Between a cleaning robot's base and its body runs a low gap, through which laser scanners look out. Please cover the chassis at the front of that gap. 800 a year.

Heights are above the floor, x and y from the robot's middle, with the front at −y. Side covers join yours at y = −150; there their upright wall stands about 252 mm from the middle, before it bends to run straight back at x = ±206, and their foot spreads to about 270 mm on top of the base, 153 mm high. The body's underside is at about 203 mm. A bumper's edge stands at a radius of 273 mm in front and moves 2 mm inward. A latch passes below, up to 144.5 mm.

A steel bracket with its face at y = −240 has M5 threads at x = ±54, 187 mm high. A scanner's head, 43 mm across, hangs at x = −171, y = −232, down to 170 mm. It gets splashed and kicked.

The scanners want a slim neck, and the side covers give its line. So this is a curved ABS wall, 3.5 mm thick, that flows through a 12 mm radius into a flat lip on the base. The wall's radius of 252 mm leaves over 10 mm to the scanner's head. The lip ends at 269.5 mm, which keeps it clear of the bumper at full travel, and the latch passes under it.

It is injection-moulded with an upright pull, and the wall leans by 1.5° for that. The top edge ends at 200 mm, hidden under the body, and takes the sprue.

Each screw sits in a recess with its seat at y = −243, so that the 2.9 mm floor comes to the bracket's face. The recesses run out upward to the top edge and so leave the mould without slides. The 5.5 mm holes lie across the pull and are drilled.

CAD program (CadQuery, mm):

```python
"""Neck cover."""

import math
import cadquery as cq

SIDES = (1, -1)  # left, right
FAR = 450  # clear of the robot in plan
COVER_WALL, SEAM = 3.5, 1.5
BAND_WALL = 3
BASE_Z = 46
DECK_Z, DECK_FALL = 156, 0.7  # the base's top above the middle, and its fall to the front in degrees
NECK_R = 252
NECK_HALF = 206
NECK_REAR = 185
NECK_TOP = 200
NECK_FOOT = 18
NECK_JOINT = -150
NECK_SCREW_X, NECK_SCREW_Z = 54, 187
NECK_CORNER = 24


def lean(angle):
    return math.tan(math.radians(angle))


def neck_plan(grow, z):
    """The neck's outline at a height, with its corners rounded."""
    half, rear = NECK_HALF + grow, NECK_REAR + grow
    # The corners' centres stay in place as the outline grows
    x, y = NECK_HALF - NECK_CORNER, NECK_REAR - NECK_CORNER
    front_y = -math.sqrt((NECK_R - NECK_CORNER) ** 2 - x**2)
    k = (NECK_R + grow) / (NECK_R - NECK_CORNER)
    return (
        cq.Workplane("XY", origin=(0, 0, z))
        .moveTo(half, front_y)
        .lineTo(half, y)
        .tangentArcPoint((x, rear), relative=False)
        .lineTo(-x, rear)
        .tangentArcPoint((-half, y), relative=False)
        .lineTo(-half, front_y)
        .tangentArcPoint((-x * k, front_y * k), relative=False)
        .tangentArcPoint((x * k, front_y * k), relative=False)
        .tangentArcPoint((half, front_y), relative=False)
        .close()
    )


def plinth_form(inset):
    """The base's deck with its neck."""
    top, fall = DECK_Z - inset, FAR * lean(DECK_FALL)
    deck = (
        cq.Workplane("YZ")
        .polyline([(-FAR, 0), (FAR, 0), (FAR, top + fall), (-FAR, top - fall)])
        .close()
        .extrude(FAR, both=True)
    )
    neck = neck_plan(1 - inset, DECK_Z - 16).extrude(90, taper=1.5)
    reach = NECK_R + 10
    foot = cq.selectors.BoxSelector((-reach, -reach, DECK_Z - 10), (reach, reach, DECK_Z + 10))
    return deck.union(neck).edges(foot).fillet(12 + inset)


NECK_BRACKET_Y = -240
NECK_SEAT_Y = NECK_BRACKET_Y - BAND_WALL


def run_out(side, grow):
    """A round recess with a tail that widens a little, so that it leaves the mould."""
    radius, length = 5.5 + grow, 40
    floor = cq.Plane(
        origin=(side * NECK_SCREW_X, NECK_SEAT_Y, NECK_SCREW_Z),
        xDir=(0, 0.01, 1),
        normal=(0, -1, 0.01),
    )
    return (
        cq.Workplane(floor)
        .workplane(offset=-grow)
        .moveTo(0, radius)
        .threePointArc((-radius, 0), (0, -radius))
        .lineTo(length, -radius - 1)
        .lineTo(length, radius + 1)
        .close()
        .extrude(10)
    )


def neck_form(inset):
    form = plinth_form(inset)
    grow = min(inset, BAND_WALL - 0.1)
    # The screws' recesses run up under the robot's body
    for side in SIDES:
        form = form.cut(run_out(side, grow))
    return form


joint_y = NECK_JOINT - SEAM / 3
cover = (
    neck_plan(NECK_FOOT - SEAM / 3, BASE_Z)
    .extrude(NECK_TOP - BASE_Z)
    .intersect(cq.Workplane("XY", origin=(0, joint_y - FAR / 2, 0)).box(2 * FAR, FAR, 2 * FAR))
    .intersect(neck_form(0))
    .cut(neck_form(COVER_WALL))
)

screw_holes = (
    cq.Workplane("XZ", origin=(0, NECK_SEAT_Y - 1, 0))
    .pushPoints([(s * NECK_SCREW_X, NECK_SCREW_Z) for s in SIDES])
    .circle(5.5 / 2)
    .extrude(-9)
)

result = cover.cut(screw_holes)
```
